Between a stepper motor's rear housing and its brake cover sits a piece that carries the brake. Depths run from the housing's rear face toward the brake; angles from +x.
- Housing: spigot 47.98, 1.5 deep; four M2.5 screws at (17, -26) and quarter turns; O-ring 51x1.
- Sensor: coil ends to radius 17.6, depth 3.7; two screw heads to radius 22, depth 2.3, at 90 and 270 degrees.
- Cover: face at depth 6, with an O-ring 54x1 in it, bore 52; four M3 screws at (-17, -26) and quarter turns.
- Brake: 48 mm plate seated at depth 8.5, bore 28.1. On radius 21.25, three M2.5 screws at 12, 132 and 252 degrees, and three 2.5 mm pins at 108, 228 and 348, standing 1.1 mm out of the plate. Its socket faces 180 degrees.
- A hub 19.4 across corners reaches to depth 7.2.
- Outline 60 mm square, corner recesses 9.5 deep.
- Brake torque 1.1 N m; 20,000 a year.

This is a thin plate with locating diameters on both sides, so I die-cast it in A380 and turn both sides. A 48 mm bore takes the housing's spigot. On the other side a 51.6 mm boss enters the cover, and a 28 mm pilot, 1 mm high, centres the brake's plate.

The sensor's coils need a hollow, which I sink to depth 6.4. That leaves a 2.1 mm web under the brake, too little thread for its M2.5 screws. Three bosses tied to the wall rise to depth 3 and give 5.5 mm of thread, while staying 0.7 mm below the sensor's screw heads.

Plain 2.9 mm holes take the three pins and so clock the brake, though in any of three positions 120 degrees apart: whoever fits it must turn its socket to 180 degrees. The adapter itself goes onto the housing in four positions, and the socket can get there only from the one that has a brake screw's hole at 12 degrees. The M2.5 heads that hold the adapter sink into 2.7 mm counterbores, out of the cover's way. The middle opening is 25 mm.

CAD program (CadQuery, mm):

```python
"""Brake adapter: z = 0 is the face on the cover, at depth 6, and z rises toward the housing."""

import cadquery as cq
from math import cos, radians, sin, tan

FRAME = 60
LOBE = 41  # width of a side between the corner recesses
LOBE_R, RECESS_R = 2, 4.5
ADAPTER_H = 6
SCREW_ALONG, SCREW_OUT = 17, 26  # of each kind, one screw in each lobe
DRAFT = 1
STOCK, SIDE_STOCK = 0.5, 0.3  # on the castings' machined faces and diameters
CAST_R = 0.8  # in cored corners
LEAD_IN = 0.3
CLEARANCE = {2: 2.3, 2.5: 2.9, 3: 3.4}
CORD, GROOVE_W, GROOVE_H = 1, 1.5, 0.75  # O-rings, squeezed by a quarter
ADAPTER_RING = 51
REAR_SPIGOT_D, REAR_SPIGOT_H = 48, 1.5
ADAPTER_ROOM_R, ADAPTER_FLOOR = 23.5, -0.4
ADAPTER_BOSS_D, ADAPTER_BOSS_H, ADAPTER_HOLE_D = 51.6, 2.5, 25
ADAPTER_CBORE_D, ADAPTER_CBORE_H = 5, 2.7
BRAKE_PILOT_D, BRAKE_PILOT_H = 28, 1
BRAKE_BOSS_D, BRAKE_BOSS_TOP = 5.5, 3
BRAKE_CIRCLE_R = 21.25
BRAKE_STEP = 24  # degrees from the brake's pins to its screws


def turn(x, y, angle):
    a = radians(angle)
    return x * cos(a) - y * sin(a), x * sin(a) + y * cos(a)


def lean(height, angle):
    return height * tan(radians(angle))


QUARTERS = (0, 90, 180, 270)
TIE_SCREWS = [turn(-SCREW_ALONG, -SCREW_OUT, a) for a in QUARTERS]
ADAPTER_SCREWS = [turn(SCREW_ALONG, -SCREW_OUT, a) for a in QUARTERS]
THIRDS = (60, 180, 300)
SPACER_ANGLES, MOUNT_ANGLES = ([a + steps * BRAKE_STEP for a in THIRDS] for steps in (2, 3))
BRAKE_SPACERS = [turn(BRAKE_CIRCLE_R, 0, a) for a in SPACER_ANGLES]
BRAKE_MOUNTS = [turn(BRAKE_CIRCLE_R, 0, a) for a in MOUNT_ANGLES]


def half_section(points):
    """A profile to revolve about z: corners (r, z)."""
    return cq.Workplane("XZ").polyline(points).close()


def groove_section(ring_bore, z0):
    middle = (ring_bore + CORD) / 2
    inner_r, outer_r, z1 = middle - GROOVE_W / 2, middle + GROOVE_W / 2, z0 + GROOVE_H
    return half_section([(inner_r, z0), (outer_r, z0), (outer_r, z1), (inner_r, z1)])


def body_outline(z=0, grow=0):
    """The square with its four corner recesses, which let a key reach the mounting screws."""
    a, b = FRAME / 2 + grow, LOBE / 2 + grow
    points = [(a, b), (b, b), (b, a), (-b, a), (-b, b), (-a, b),
              (-a, -b), (-b, -b), (-b, -a), (b, -a), (b, -b), (a, -b), (a, b)]
    recesses = cq.selectors.BoxSelector((-b - 1, -b - 1, -1), (b + 1, b + 1, 1))
    outline = (
        cq.Sketch()
        .polygon(points)
        .vertices(-recesses).fillet(LOBE_R + grow).reset()
        .vertices(recesses).fillet(RECESS_R - grow).reset()
    )
    return outline.moved(cq.Location(cq.Vector(0, 0, z)))


def adapter_casting():
    top, face = ADAPTER_H + STOCK, -ADAPTER_BOSS_H - STOCK
    boss_r, pilot_r, hole_r = ADAPTER_BOSS_D / 2 + SIDE_STOCK, BRAKE_PILOT_D / 2 + SIDE_STOCK, ADAPTER_HOLE_D / 2 - SIDE_STOCK
    end = face - BRAKE_PILOT_H
    casting = (
        cq.Workplane("XY")
        .placeSketch(body_outline(-STOCK, -lean(ADAPTER_H + STOCK, DRAFT)), body_outline(top, lean(STOCK, DRAFT)))
        .loft(ruled=True)
        .union(half_section([(0, -STOCK), (boss_r + 0.2, -STOCK), (boss_r, face), (pilot_r + 0.2, face),
                             (pilot_r, end), (0, end)]).revolve())
    )
    # room for the sensor's coils
    casting = casting.cut(
        half_section([(0, top), (ADAPTER_ROOM_R + 0.2, top), (ADAPTER_ROOM_R - 0.1, ADAPTER_FLOOR), (hole_r, ADAPTER_FLOOR),
                      (hole_r - SIDE_STOCK, end), (0, end)]).revolve()
    )
    # bosses for the brake's screws, tied to the wall
    boss_h = BRAKE_BOSS_TOP - ADAPTER_FLOOR
    foot_d = BRAKE_BOSS_D + 2 * lean(boss_h, 3)
    casting = casting.union(
        cq.Workplane("XY", origin=(0, 0, ADAPTER_FLOOR))
        .polarArray(BRAKE_CIRCLE_R + 1.5, MOUNT_ANGLES[0], 360, len(MOUNT_ANGLES))
        .slot2D(3 + foot_d, foot_d)
        .extrude(boss_h, taper=3)
    )
    floor = casting.faces(cq.selectors.NearestToPointSelector((0, 0, ADAPTER_FLOOR))).val()
    return casting.newObject(floor.outerWire().Edges()).fillet(CAST_R)


bore, boss, pilot, hole = REAR_SPIGOT_D / 2, ADAPTER_BOSS_D / 2, BRAKE_PILOT_D / 2, ADAPTER_HOLE_D / 2
top, seat_end, face, end = ADAPTER_H, ADAPTER_H - REAR_SPIGOT_H - 0.5, -ADAPTER_BOSS_H, -ADAPTER_BOSS_H - BRAKE_PILOT_H
top_plane = cq.Workplane("XY", origin=(0, 0, top))
cover_plane = cq.Workplane(cq.Plane(origin=(0, 0, 0), xDir=(1, 0, 0), normal=(0, 0, -1)))

adapter = (
    adapter_casting()
    .cut(half_section([(0, seat_end), (bore, seat_end), (bore, top - LEAD_IN), (bore + LEAD_IN, top), (FRAME, top), (FRAME, top + 2),
                       (0, top + 2)]).revolve())
    .cut(half_section([(0, 1), (hole, 1), (hole, end), (pilot - LEAD_IN, end), (pilot, end + LEAD_IN), (pilot, face), (boss - LEAD_IN, face),
                       (boss, face + LEAD_IN), (boss, 0), (FRAME, 0), (FRAME, end - 2), (0, end - 2)]).revolve())
    .cut(groove_section(ADAPTER_RING, top - GROOVE_H).revolve())
)
adapter = (
    adapter.copyWorkplane(top_plane)
    .pushPoints(TIE_SCREWS).hole(3)
    .pushPoints(BRAKE_MOUNTS).hole(2.5)
)
adapter = (
    adapter.copyWorkplane(cover_plane)
    .pushPoints([(x, -y) for x, y in ADAPTER_SCREWS])
    .cboreHole(CLEARANCE[2.5], ADAPTER_CBORE_D, ADAPTER_CBORE_H)
)
# holes for the brake's pins
adapter = adapter.copyWorkplane(top_plane).pushPoints(BRAKE_SPACERS).hole(CLEARANCE[2.5])

result = adapter
```
